Under the lower edge of an upright 12 mm aluminium plate, a bought slide unit must hang level and point to the rear. Its top face is 56 x 104 mm and starts 10 mm behind the plate's front face. It has four M5 threads, 38 mm apart across and 29 and 89 mm behind that front face. The slide and the tools on it weigh 5 kg, with their centre up to 80 mm ahead of the plate's middle and about 70 mm to one side. As the plate travels sideways, a fixed rail passes 2 mm above the level of its lower edge, and a post stands 117 mm behind its front face. Twenty of these connecting parts are made a year.

With only 2 mm to the passing rail, nothing may rise above the plate's lower edge, so the shelf goes under that edge and every screw head is sunk. It is a 54 x 104 x 12 mm aluminium block, milled flat. The 104 mm length ends 13 mm short of the post.

Two M5 screws go up into the plate's edge and four go down into the slide. A thickness of 12 mm leaves 6.5 mm under each sunk head. The load tips the shelf with 49 N x 80 mm = 3.9 N m. The plate's edge gives only a 6 mm lever from the screws, so they share 650 N plus the weight, about 350 N each. The sideways offset shifts 49 x 70 / 34 = 101 N from one to the other, so the worse one carries about 450 N. That is light for an M5, but the narrow seat makes this joint the least stiff in the hanging head, so both faces must be flat.

CAD program (OpenSCAD, mm):

```openscad
// Cross shelf. The plate's front face is at y = 71 and its lower edge at z = -70; +y is to the rear, and the shelf's middle is at x = 15.

$fn = 96;
eps = 0.01;

// M5 screws
CLEARANCE = 5.5;
COUNTERBORE = 9.5;
GRIP = 6.5;  // what the screw clamps

DIAL_Y = -200;
SEAT_CIRCLE = 280;
TRANSFER_Y = 216;
SADDLE_Y = -53;
TOOL_LINE = DIAL_Y + SEAT_CIRCLE;
EAR_FACE = TRANSFER_Y + SADDLE_Y - TOOL_LINE;
PICK_X = 15;
HEAD_T = 12;
CARRIER_Y = [EAR_FACE - HEAD_T, EAR_FACE];
CARRIER_Z = -70;  // lower edge of the plate

CROSS_SHELF_WIDTH = 54;
CROSS_SHELF_Y = [CARRIER_Y[0], 175];
CROSS_SHELF_Z = [CARRIER_Z - HEAD_T, CARRIER_Z];

function both(half, middle = 0) = [middle - half, middle + half];
function mid(span) = (span[0] + span[1]) / 2;

// Clearance hole with a counterbore; it starts on the tapped face, with z toward the head.
module clearance(through) {
    translate([0, 0, -eps])
        cylinder(d = CLEARANCE, h = GRIP + 2 * eps);
    translate([0, 0, GRIP])
        cylinder(d = COUNTERBORE, h = through - GRIP + eps);
}

difference() {
    translate([PICK_X - CROSS_SHELF_WIDTH / 2, CROSS_SHELF_Y[0], CROSS_SHELF_Z[0]])
        cube([CROSS_SHELF_WIDTH, CROSS_SHELF_Y[1] - CROSS_SHELF_Y[0], HEAD_T]);

    // Screws up into the plate, heads below
    for (x = both(17, PICK_X))
        translate([x, mid(CARRIER_Y), CROSS_SHELF_Z[1]])
            rotate([180, 0, 0])
                clearance(HEAD_T);

    // Screws down through the shelf, heads above
    for (x = both(19, PICK_X), y = [100, 160])
        translate([x, y, CROSS_SHELF_Z[0]])
            clearance(HEAD_T);
}
```
